The crank of a robot arm needs ballast behind its axis. With the crank level it must give about 2.2 kN m in all, split into four equal pieces that two people with bars can handle.

Origin is the crank's axis; x points back along the crank, z up. Two M20 tie rods run across the crank at (978, −24) and (1,056, 24) mm. The crank's flat sides are 75 mm from its mid-plane, and the rods' nuts bear at 375 mm, so each side takes two pieces. Stay between 900 and 1,200 mm from the axis.

The crank also hangs 30° below level. Then nothing may come lower than 600 mm under the axis, because cables pass there. Indoor use, hands touch it at assembly. That makes 240 pieces a year.

Each piece owes 2.2/4 = 0.55 kN m. At about 1.03 m from the axis that is 54 kg. Two pieces share 300 mm a side, so each is 150 mm thick, and an area of some 45,600 mm² gives the mass.

Plain S235 plate, flame-cut, is the cheapest way to buy weight in this thickness. A casting would need a pattern and gain nothing, since the shape is flat.

The outline is 210 mm long and 279 mm high, mostly above the crank's line. The lower rear corner is cut off: with the crank hanging at 30° it would reach 641 mm below the axis, and without it the lowest point is about 569 mm.

Four 22 mm holes are drilled after cutting. Two take the tie rods, and two near the top take lifting bars. Edges are broken by 0.5 mm for the hands that fit it.

CAD program (build123d, mm):

```python
"""Counterweight, drawn lying flat: the crank's axis is at x = y = 0, the crank runs back toward -x, y is up, and z goes through the thickness."""

import math
from collections import namedtuple
from build123d import *

FRONT, LEFT, UP = Vector(1, 0, 0), Vector(0, 1, 0), Vector(0, 0, 1)
DOWN = -UP
CUT = Mode.SUBTRACT
Holes = namedtuple("Holes", "kind d depth way points through", defaults=(False,))


def level(points, z):
    return [(x, y, z) for x, y, *_ in points]


PITCH = {3: 0.5, 4: 0.7, 5: 0.8, 6: 1, 8: 1.25, 10: 1.5, 12: 1.75, 16: 2, 20: 2.5, 24: 3}
CLEAR = {3: 3.4, 4: 4.5, 5: 5.5, 6: 6.6, 8: 9, 10: 11, 12: 13.5, 16: 17.5, 20: 22}  # ISO 273
LEAD_IN = 0.8
PLATE_EDGE = 0.5
WEIGHT_T, WEIGHT_RODS = 150, [(-978, -24), (-1056, 24)]
WEIGHT_LINE = [(-930, -82, 15), (-930, 130, 30), (-1010, 197, 30), (-1140, 197, 15), (-1140, 40, 30), (-1000, -82, 30)]
WEIGHT_HOLES = [Holes("drill", CLEAR[20], WEIGHT_T, DOWN, level(WEIGHT_RODS + [(-1105, 150), (-1010, 150)], WEIGHT_T), True)]  # the upper two take lifting bars


def aim(at=(0, 0, 0), way=UP, across=None):
    """A place whose z points the given way."""
    return Plane(at, across or (LEFT if abs(way.X) > 0.9 else FRONT), way).location


def square_to(axis, at):
    """The sketch plane square to an axis: (y, z) on x, (x, z) on y, (x, y) on z."""
    return {"x": Plane.YZ.offset(at), "y": Plane.XZ.offset(-at), "z": Plane.XY.offset(at)}[axis]


def outline(corners):
    """A face from its corners (u, v) or (u, v, radius)."""
    points, arcs = [Vector(*p[:2]) for p in corners], []
    for a, b, c, corner in zip(points[-1:] + points, points, points[1:] + points[:1], corners):
        r = corner[2] if len(corner) > 2 else 0
        back, on = (a - b).normalized(), (c - b).normalized()
        half = math.radians(back.get_angle(on)) / 2
        arcs.append([b + back * (r / math.tan(half)), b + (back + on).normalized() * (r / math.sin(half) - r), b + on * (r / math.tan(half))] if r else [b])
    edges = []
    for arc, following in zip(arcs, arcs[1:] + arcs[:1]):
        edges += [Edge.make_three_point_arc(*arc)] if len(arc) > 1 else []
        edges += [Edge.make_line(arc[-1], following[0])] if (arc[-1] - following[0]).length > 1e-6 else []
    return Face(Wire(edges))


def pad(sketch, axis, start, end, mode=Mode.ADD, taper=0):
    """Extrudes a face, or a list of corners, along an axis."""
    face = square_to(axis, start) * (sketch if isinstance(sketch, Face) else outline(sketch))
    way = {"x": FRONT, "y": LEFT, "z": UP}[axis] * math.copysign(1, end - start)
    extrude(face if face.normal_at().dot(way) > 0 else -face, abs(end - start), taper=taper, mode=mode)


def drilled_depth(holes):
    """Depth of the full drill diameter: a blind thread has chip room under it."""
    return holes.depth + (0 if holes.through or holes.kind != "tap" else 3 * PITCH[holes.d])


def drill_size(holes):
    return {"tap": round(holes.d - PITCH.get(holes.d, 0) + 0.01, 1), "ream": holes.d - 0.3}.get(holes.kind, holes.d)


def drill(table):
    """Cuts a table of holes."""
    tools = []
    for holes in table:
        r, core, bottom = holes.d / 2, drill_size(holes) / 2, drilled_depth(holes)
        section = [(0, 0), (r, 0), (r, holes.depth)]
        if holes.through or holes.kind == "seat":
            section += [(0, holes.depth)]
        else:
            section += [(core, holes.depth)] * (core < r) + [(core, bottom)] * (bottom > holes.depth) + [(0, bottom + core / math.tan(math.radians(59)))]
        tool = Solid.revolve(Plane.XZ * outline(section), 360, Axis.Z)
        tools += [aim(p, holes.way) * tool for p in holes.points]
    add(tools, mode=CUT)


def bore(table):
    """Cuts a table of stepped bores, each with a lead-in at its mouth."""
    tools = []
    for at, way, steps, recess in table:
        sunk = recess[1] if recess else 0
        r, starts = steps[0][0] / 2, [sunk + LEAD_IN] + [depth for _, depth in steps]
        rim = [(recess[0] / 2, z) for z in (0, sunk)] if recess else []
        walls = [(d / 2, z) for k, (d, _) in enumerate(steps) for z in starts[k:k + 2]]
        tools.append(aim(at, way) * Solid.revolve(Plane.XZ * outline([(0, 0), *rim, (r + LEAD_IN, sunk), *walls, (0, starts[-1])]), 360, Axis.Z))
    add(tools, mode=CUT)


corners = WEIGHT_LINE
thickness = WEIGHT_T
holes = WEIGHT_HOLES
bores = ()
windows = ()
edge = PLATE_EDGE

with BuildPart() as piece:
    pad(corners, "z", 0, thickness)
    if edge:
        chamfer(piece.faces().filter_by(Plane.XY).edges(), edge)
    for window in windows:
        pad(window, "z", 0, thickness, CUT)
    if bores:
        bore(bores)
    if holes:
        drill(holes)

result = piece.part
```
